The tray is the tub's lid, the electronics' shelf and the guard over the tyres. Datum: floor midway between the wheels, nose toward -y.

The tub's rim lies at z 362. Screws into it pass at x ±167, y -235/-135/20/175/299 (M5). The surrounding skin's half width inside is 246 at y -294, 256 at y -10 and 243 at y 318, with walls at y -297.5 and 345. A foam edge, reaching 5 outward, must bridge the gap.

Threads wanted:
- M5: x ±70, y -181/221 (deck).
- M4: x ±92, y -68/38 (computer, 1.4 kg); x ±29, y -118; x ±130, y 272 (switchgear).

Screws from below: M4 at x ±212, y -262/-70 and x ±125, y 330; also x 239, y 37 and x 229, y 286 on both sides, where the skirt may sit 1 mm off lengthwise. M3 board pillars: x ±75, y 85/175. M3 earth lug: x -90, y 62. Cable grommets, 32: x ±131, y 218. 100 a year.

With everything at one height, a flat plate does the whole job. It is laser cut from 2 mm 5052-H32 with no bends, so all its holes come from one setup and stay true to each other.

The outline keeps 3.5 mm inside the skin all round. The foam reaches out 5 mm, so it is pressed by 1.5 mm everywhere. The plate overhangs the tub on both sides and so keeps the tyres' spray off the electronics.

Two millimetres are too thin for threads, so deck, computer and switchgear get clinch nuts, in holes of 6.4 mm for M5 and 5.4 mm for M4. Screws into the tub have 6 mm holes, and those up into the covers 5.5 mm, which leaves play for the spread of printed parts.

The skirt's screws have slots 8 mm long and 4.5 mm wide that run along the skirt. They let it shift lengthwise but hold it sideways. Two drains of 4 mm near the rear edge let out water.

The model, in build123d:

```python
"""Tray."""

import functools
from build123d import *

HULL_T = 2
DECK_Z = 528
SKIRT_Z = 310
HIP = (260, 0, 385)  # where shoulder, flank and skirt meet
HULL = [
    [(0, 0, DECK_Z), (100, 0, DECK_Z), (0, 100, DECK_Z)],  # deck
    [(137, -150, DECK_Z), (104, 300, DECK_Z), (228, 0, 486)],  # deck slope
    [(228, 0, 486), (219, 320, 482), HIP],  # flank
    [HIP, (250, 325, 410), (254, -52, SKIRT_Z)],  # skirt
]
SKIRT_RAIL_T = 1.5
SKIRT_RAIL_Y = 162
SKIRT_SCREW, SKIRT_SLOT = (15, 125), 8  # from the skirt and from the rail's middle; the tray's slots run along the skirt
BOND_LINE = 0.1
PAD_X, PAD_Y = 212, (-262, -70)  # where the nose stands on the tray
TAIL_PAD = (125, 330)
TAIL_LUG = (60, 301)
DRAIN = (165, 330, 4)
SHEET_T = 3
TRAY_T = 2
TUB_Z = (200, 362)
TRAY_PLAN = [(242.2, -294), (251.6, -24), (252.4, -10), (239.4, 318), (238, 326), (237.4, 341.5)]  # it follows the inside of nose, hull and tail at a gap of 3.5
TRAY_Z = TUB_Z[1] + TRAY_T
FRAME_SCREW_X, TRAY_SCREW_Y, DECK_SCREW_Y = 167, (-235, 299), (-135, 20, 175)
DECK_Y = (-165, 205)
DECK_FOOT = 26
RAIL_Y = 272
RAIL_SCREW_X = 130
TRAY_UNITS, UNIT_FLANGE = {"Computer": ((0, -15), (170, 130, 60)), "Inertial unit": ((0, -118), (44, 44, 22))}, (14, 3)
MAIN_BOARD = (160, 100)
MAIN_BOARD_Y = 130
BOARD_INSET = 5
STANDOFF = 8
BIG_GROMMET = (32, 26)
TRAY_GROMMET_AT = (131, 218)
CLEAR = {2: 2.4, 3: 3.4, 4: 4.5, 5: 5.5, 6: 6.6, 8: 9.0}
CLINCH = {3: (4.2, 6.3, 1.5), 4: (5.4, 7.9, 2), 5: (6.4, 8.7, 2), 6: (8.7, 11, 4)}  # shank, body, height
HANGING = (Align.CENTER, Align.CENTER, Align.MAX)


def facet(corners, inside):
    """The plane through three corners, looking away from a point inside."""
    a, b, c = map(Vector, corners)
    normal = (b - a).cross(c - a).normalized()
    return Plane(a, z_dir=normal if normal.dot(a - Vector(inside)) > 0 else -normal)


def both_sides(half):
    """An outline from its +x half."""
    return [*half, *((-x, y) for x, y in reversed(half) if x)]


UP = (0, 0, 1)
DOWN = (0, 0, -1)
RIGHT = (1, 0, 0)
SIDES = (1, -1)
FLIP = Rot(180, 0, 0)


def at(point, way=UP):
    return Plane(point, z_dir=way).location


def pairs(x, ys, z, way=UP):
    return [at((side * x, y, z), way) for y in ys for side in SIDES]


def sunk(places, depth):
    return [place * Pos(0, 0, -depth) for place in places]


def behind(places, depth):
    """The same places on the far face of a wall."""
    return [place * Pos(0, 0, -depth) * FLIP for place in places]


def on(frames, places):
    return [frame * place for frame in frames for place in places]


def on_facet(corners, inside, point, way, side=1):
    """Where a line through a point meets a facet."""
    flip = lambda p: (side * p[0], *p[1:])
    plane, point, way = facet([flip(c) for c in corners], flip(inside)), Vector(flip(point)), Vector(way)
    point += way * ((plane.origin - point).dot(plane.z_dir) / way.dot(plane.z_dir))
    return Plane(point, x_dir=Vector(RIGHT) - plane.z_dir * plane.z_dir.X, z_dir=plane.z_dir).location


def holes(places, d, depth):
    with Locations(*places):
        Cylinder(d / 2, depth, align=HANGING, mode=Mode.SUBTRACT)


TRAY_SCREWS = pairs(FRAME_SCREW_X, TRAY_SCREW_Y, TRAY_Z)
DECK_SCREWS = pairs(FRAME_SCREW_X, DECK_SCREW_Y, TRAY_Z + SHEET_T)
DECK_END_SCREWS = pairs(70, (DECK_Y[0] - DECK_FOOT + 10, DECK_Y[1] + DECK_FOOT - 10), TRAY_Z + SHEET_T)
NOSE_SCREWS = pairs(PAD_X, PAD_Y, TUB_Z[1], DOWN)
TAIL_SCREWS = pairs(TAIL_PAD[0], TAIL_PAD[1:], TUB_Z[1], DOWN) + pairs(TAIL_LUG[0], TAIL_LUG[1:], DECK_Z)
RAIL_SCREWS = pairs(RAIL_SCREW_X, (RAIL_Y,), TRAY_Z + 1)
UNITS_AT = {name: Pos(*spot, TRAY_Z) for name, (spot, size) in TRAY_UNITS.items()}
TRAY_GROMMETS = pairs(TRAY_GROMMET_AT[0], TRAY_GROMMET_AT[1:], TRAY_Z)
SKIRT_FEET = sunk([on_facet(HULL[3], (0, 0, 400), (0, SKIRT_RAIL_Y, TRAY_Z), RIGHT, side) for side in SIDES], HULL_T + BOND_LINE)
SKIRT_RAILS = [Plane((foot.origin.X, SKIRT_RAIL_Y, TRAY_Z), x_dir=(foot.z_dir.X, foot.z_dir.Y, 0), z_dir=UP).location for foot in map(Plane, SKIRT_FEET)]
SKIRT_HOLES = [at((-SKIRT_SCREW[0], end * SKIRT_SCREW[1], SKIRT_RAIL_T)) for end in SIDES]
SKIRT_NUTS = on(SKIRT_RAILS, SKIRT_HOLES)
SKIRT_SCREWS = behind(SKIRT_NUTS, SKIRT_RAIL_T + TRAY_T)
TRAY_BOND = Pos(-90, 62, TRAY_Z)


def ears(size):
    """The holes in a unit's flanges: four in a large one, two in a small one."""
    return pairs((size[0] + UNIT_FLANGE[0]) / 2, (12 - size[1] / 2, size[1] / 2 - 12) if size[1] > 100 else (0,), UNIT_FLANGE[1])


def board_holes(size, z=0.0):
    return pairs(size[0] / 2 - BOARD_INSET, (BOARD_INSET - size[1] / 2, size[1] / 2 - BOARD_INSET), z)


UNIT_SCREWS = [UNITS_AT[name] * foot for name, (spot, size) in TRAY_UNITS.items() for foot in ears(size)]
MAIN_BOARD_AT = Pos(0, MAIN_BOARD_Y, TRAY_Z + STANDOFF)


@functools.cache
def make_tray():
    """Lid of the tub, shelf for the electronics and mudguard over the tyres."""
    with BuildPart() as tray:
        with BuildSketch(Plane.XY.offset(TUB_Z[1])) as outline:
            Polygon(*both_sides(TRAY_PLAN), align=None)
            fillet([v for v in outline.vertices() if v.Y in (TRAY_PLAN[0][1], TRAY_PLAN[-1][1])], 2)
        extrude(amount=TRAY_T)
        holes(TRAY_SCREWS + sunk(DECK_SCREWS, SHEET_T), 6, TRAY_T)
        holes(sunk(DECK_END_SCREWS, SHEET_T), CLINCH[5][0], TRAY_T)
        holes(sunk(RAIL_SCREWS, 1) + sunk(UNIT_SCREWS, UNIT_FLANGE[1]), CLINCH[4][0], TRAY_T)
        holes(NOSE_SCREWS + TAIL_SCREWS[:2], 5.5, TRAY_T)
        holes(pairs(DRAIN[0], DRAIN[1:2], TRAY_Z), DRAIN[2], TRAY_T)
        holes(on([MAIN_BOARD_AT], board_holes(MAIN_BOARD, -STANDOFF)) + [TRAY_BOND], CLEAR[3], TRAY_T)
        with BuildSketch(*map(Plane, SKIRT_SCREWS)):
            SlotOverall(SKIRT_SLOT, CLEAR[4], rotation=90)
        extrude(amount=TRAY_T, dir=UP, mode=Mode.SUBTRACT)
        holes(TRAY_GROMMETS, BIG_GROMMET[0], TRAY_T)
    return tray.part


result = make_tray()
```
